A steadied camera hangs from the nose of our quadcopter on four soft silicone balls. You're designing the plate that joins the balls to the camera's pan motor and to the electronics housing above it.

Datum: the pan axis. The balls stand under your plate at ±22.5 mm across and ±14 mm fore and aft. Each is 9.6 mm in diameter, and its 5.5 mm neck buttons into a plate exactly 2 mm thick. The pan motor hangs below, 23 mm in diameter, with four M2 threads on a 14 mm circle at 45 degrees; leads pass its hollow shaft in a bush with a 5.4 mm shank. The housing sits on top, and takes 2.2 mm thread-forming screws from below at (±12.5, ±7.5).

Everything carried weighs about 120 g, and landings reach three times gravity. The plate mustn't flex enough to blur the picture. 300 a year.

All the neighbours meet in one plane and the balls fix the thickness at 2 mm, so a flat routed plate is enough. Phenolic laminate is light and stiff for its weight, and needs no tool. The load is small: 0.12 x 9.81 x 3 = 3.5 N, shared by four corners.

The outline is 55.5 x 38.5 mm. That leaves 5.25 mm from each ball's centre to the edges, just more than the ball's radius, so its shoulder bears fully on the plate. The corners are rounded to 5 mm, and a shallow notch 32 mm wide lightens the front and rear edges.

The holes follow the neighbours: 5.5 mm for the four necks and the lead bush, 2.2 mm for the motor's screws and 2.5 mm for the housing's. The motor screws go in from above, before the housing covers them.

CAD program (build123d, mm):

```python
"""Gimbal plate."""

import math
from build123d import *

CLEAR = {1.6: 1.8, 2: 2.2, 2.2: 2.5, 2.5: 2.9, 3: 3.4}  # clearance holes
PLATE = 2
CORNER_R = 2  # in the inner corners of the two notches
DAMPER = (22.5, 14)
DAMPER_NECK = 5.5
GM_PCD = 14
GM_HOLES = [(GM_PCD / 2 * math.cos(math.radians(a)), GM_PCD / 2 * math.sin(math.radians(a))) for a in (45, 135, 225, 315)]
BOX_FEET = [(x, y) for x in (-12.5, 12.5) for y in (-7.5, 7.5)]


def quarters(x, y):
    return [(x, y), (-x, y), (-x, -y), (x, -y)]


LEAD_HOLE = 5.5

with BuildPart() as plate:
    with BuildSketch() as outline:
        Rectangle(2 * DAMPER[0] + 10.5, 2 * DAMPER[1] + 10.5)
        with GridLocations(0, 2 * DAMPER[1] + 12, 1, 2):
            Trapezoid(32, 7, 90, mode=Mode.SUBTRACT)
        fillet(outline.vertices().filter_by(lambda v: abs(v.X) > DAMPER[0]), 5)
        fillet(outline.vertices().filter_by(lambda v: abs(abs(v.Y) - DAMPER[1] - 2.5) < 0.01), CORNER_R)
    extrude(amount=PLATE)
    Hole(LEAD_HOLE / 2)
    with Locations(*quarters(*DAMPER)):
        Hole(DAMPER_NECK / 2)
    with Locations(*GM_HOLES):
        Hole(CLEAR[2] / 2)
    with Locations(*BOX_FEET):
        Hole(CLEAR[2.2] / 2)

result = plate.part
```
